Body of a ceiling fan box; it carries everything else. Datum: centre of the bottom face, x lengthwise.
- Outside 1175 x 575 x 230. Rests on a frame 1170 x 570, 20 wide.
- End panels nest inside, folded 25 inward at the bottom.
- Neighbours' 3.4 holes, long walls: end panels x ±577.5, z 10, 80, 150, 220; strips z 17, x ±40, ±120; fan support z 63, x 0, ±41, ±208; guides z 87, 207, x −10 front, 10 rear.
- Top: end panels x ±577.5, y ±150, ±255; intake curb on a 444 square: corners (shared with the hangers that tie the fan support to the top), ±67, ±201 front and rear, ±74 at the ends.
- Handles: M6 at (±575, ±45).
- Controls, from (−322, 136): M3 posts (±53, 0/65), (±49.5, −14.5/−63.5); 3.4 holes (±39, 74); M4 studs (−14, 2), (40, 59); M12 gland (−45, 42).
- A 380 wide fan passes the top.
- 300 Pa inside; 27 kg; damp air.
- 3,000 yearly.

Top, long walls and bottom flanges are one piece of 1 mm DX51D+AZ150, steel with an aluminium-zinc coat, laser cut and folded with four bends. The blank is about 1,078 x 1,175 mm and comes out of a 1,250 mm wide sheet, so no seam runs along the box.

The bottom flanges are 25 mm wide and lie from 262.5 to 287.5 mm off the centre line. The bend rounds off the outer 2 mm, so the flat seat ends at 285.5 mm. The frame lies from 265 to 285 mm, so it is covered with 2.5 mm to spare inside and 0.5 mm outside. The flanges stop 25.3 mm short of each end, which lets the end panels' own flanges lie level with them.

The opening in the top is 420 mm square with 30 mm corners. It passes the fan with 20 mm a side and leaves 12 mm of sheet inside the curb's rivet line.

All neighbours that share 3.4 mm holes are fixed with 3.2 mm blind rivets, which are set from outside alone.

CAD program (build123d, mm):

```python
"""Shell."""

from build123d import *

T = 1
RELIEF, SEAM = 2.5, 0.3
RIVET_HOLE = 3.4
CLEAR = {2.2: 2.8, 3: 3.6, 4: 4.8, 5: 5.8, 6: 7, 10: 10.5}
STANDOFF_D, STUD_D = 4.2, 4  # shanks of the self-clinching standoff M3 and stud M4
L, W, H = 1175, 575, 230
FLANGE = 25  # seats on the 5 mm gasket that a HEPA panel 1170 x 570 x 70 carries on its frame
OPENING, OPENING_R = 420, 30  # the fan goes in and out through it
SEAM_IN = 10
SEAM_Z = (10, 80, 150, 220)
SEAM_Y = (-255, -150, 150, 255)
STRIP_Z = 17
LONG_STRIP_X = (-120, -40, 40, 120)
HANDLE_X, HANDLE_PITCH = 575, 90
BEAM_RIVET_X, PLATE_RIVET_X, PLATE_RIVET_Z = (-41, 0, 41), (-208, 208), 63
GUIDE_X, GUIDE_RIVET_Z = -10, (87, 207)
CURB_LINE = 222
CURB_SIDE_RIVETS, CURB_END_RIVETS = (-201, -67, 67, 201), (-74, 74)  # on CURB_LINE; the hangers' rivets stand at its corners
BOX_X, BOX_Y = -322, 136
LID_SCREWS = [(x, y) for x in (-53, 53) for y in (0, 65)]
DIAL_Y = -24
BRACKET_RIVETS = [(-39, 74), (39, 74)]
BOARD_Y = -15
BOARD_HOLES = [(x, BOARD_Y + y) for x in (-49.5, 49.5) for y in (-24.5, 24.5)]
CAPACITOR_AT = (40, 59)
GLAND_AT = (-45, 42)
GLAND_HOLE = 12.2
EARTH_AT = (-14, 2)
UP = (Align.CENTER, Align.CENTER, Align.MIN)
BOTH = (Rot(0, 0, 0), Rot(0, 0, 180))
HANGER_HOLES = GridLocations(2 * CURB_LINE, 2 * CURB_LINE, 2, 2).locations
CURB_HOLES = [turn * Pos(*at) for turn in BOTH for at in [(x, -CURB_LINE) for x in CURB_SIDE_RIVETS] + [(-CURB_LINE, y) for y in CURB_END_RIVETS]]
HANDLE_HOLES = [turn * Pos(-HANDLE_X, y) for turn in BOTH for y in (-HANDLE_PITCH / 2, HANDLE_PITCH / 2)]


def folded(plane, corners, width, middle=0, t=T, radius=None):
    """A bent strip of sheet, from its outside corners in the plane, counter-clockwise."""
    with BuildPart() as strip:
        with BuildSketch(plane.offset(middle)):
            add(bent_section(corners, t, radius or t))
        extrude(amount=width / 2, both=True)
    return strip.part


def bent_section(corners, t, radius):
    with BuildSketch() as section:
        with BuildLine():
            Polyline(*corners)
            offset(amount=t, side=Side.LEFT, kind=Kind.INTERSECTION)
        make_face()
        for corner in corners[1:-1]:
            fillet(section.vertices().sort_by_distance(corner)[1], radius)
            fillet(section.vertices().sort_by_distance(corner)[0], radius + t)
    return section.sketch


def pierce(plane, places, d):
    """Round holes through all, square to the plane, in the piece being built."""
    with BuildSketch(plane) as holes:
        with Locations(*places):
            Circle(d / 2)
    extrude(holes.sketch, amount=L, both=True, mode=Mode.SUBTRACT)


def on_wall(x, z, out=0):
    return Pos(x, -W / 2 - out, z) * Rot(90, 0, 0)


seam_x = (SEAM_IN - L / 2, L / 2 - SEAM_IN)
with BuildPart() as shell:
    add(folded(Plane.YZ, [(W / 2 - FLANGE, 0), (W / 2, 0), (W / 2, H), (-W / 2, H), (-W / 2, 0), (FLANGE - W / 2, 0)], L))
    with Locations((-L / 2, 0), (L / 2, 0)):  # the end panels' flanges lie level with the shell's
        Box(2 * (FLANGE + SEAM), W, RELIEF, align=UP, mode=Mode.SUBTRACT)
    with BuildSketch(Plane.XY.offset(H)):
        RectangleRounded(OPENING, OPENING, OPENING_R)
    extrude(amount=-T, mode=Mode.SUBTRACT)
    pierce(Plane.XZ, [(x, z) for x in seam_x for z in SEAM_Z] + [(x, STRIP_Z) for x in LONG_STRIP_X]
           + [(x, PLATE_RIVET_Z) for x in BEAM_RIVET_X + PLATE_RIVET_X], RIVET_HOLE)
    with Locations(*[turn * on_wall(GUIDE_X, z) for turn in BOTH for z in GUIDE_RIVET_Z]):
        Hole(RIVET_HOLE / 2, T)
    pierce(Plane.XY, HANDLE_HOLES, CLEAR[6])
    pierce(Plane.XY, CURB_HOLES + HANGER_HOLES, RIVET_HOLE)
    pierce(Plane.XY, [(x, y) for x in seam_x for y in SEAM_Y], RIVET_HOLE)
    box = Plane((BOX_X, BOX_Y, H))
    pierce(box, LID_SCREWS + [(x, y + DIAL_Y) for x, y in BOARD_HOLES], STANDOFF_D)
    pierce(box, BRACKET_RIVETS, RIVET_HOLE)
    pierce(box, [GLAND_AT], GLAND_HOLE)
    pierce(box, [EARTH_AT, CAPACITOR_AT], STUD_D)

result = shell.part
```
